Carbon tube chips when something hard knocks it. The left and right arms of a folding farm drone each need a soft guard that stands proud of the tube, 290 mm out from the hinge.

- Tube: 40 mm outside, ground smooth. It must not be drilled or cut.
- Free length: 118 to 393 mm from the hinge.
- The guard goes on over the tube's open outer end before anything else is fitted there.
- It must stay put through rotor vibration at 35 to 46 Hz and years of handling, and come off for replacement.
- Sun, frost, pesticide and daily washing.
- Quantity: 3,000 a year.

With no holes allowed, the guard should hold by its own stretch. A plain rubber ring does this: its bore is 38.8 mm, so the 40 mm tube stretches it by 3%. That is little enough to push it along the tube by hand. The ring weighs only about 8 g, so vibration pulls on it very lightly. A worn ring can be snipped off, with care for the tube, but a new one goes on only over the bare outer end: the rotor pod, its leads and the hose must come off there first.

The outside is 46 mm and the length 16 mm. That puts some 3.5 mm of rubber between the tube and whatever hits it, and fills little of the free length.

EPDM stands sun, frost and water-based sprays. The ring is compression-moulded, which needs only a simple mould. The outside tapers by 0.3 mm in radius from end to end to help it out of the mould. There are no lips or grooves to trap residue.

The part in OpenSCAD (millimetres):

```openscad
// Arm bumper. A rubber band on the left and right arms, which guards the tube from knocks.
// z runs outward along the arm; z = 0 is the band's wider end, 290 mm from the hinge.

$fn = 96;

BUMPER_D = 46;
BUMPER_L = 16;
BUMPER_BORE = 38.8;

eps = 0.01;

difference() {
    cylinder(h = BUMPER_L, r1 = BUMPER_D / 2, r2 = BUMPER_D / 2 - 0.3);
    translate([0, 0, -eps])
        cylinder(h = BUMPER_L + 2 * eps, d = BUMPER_BORE);
}
```
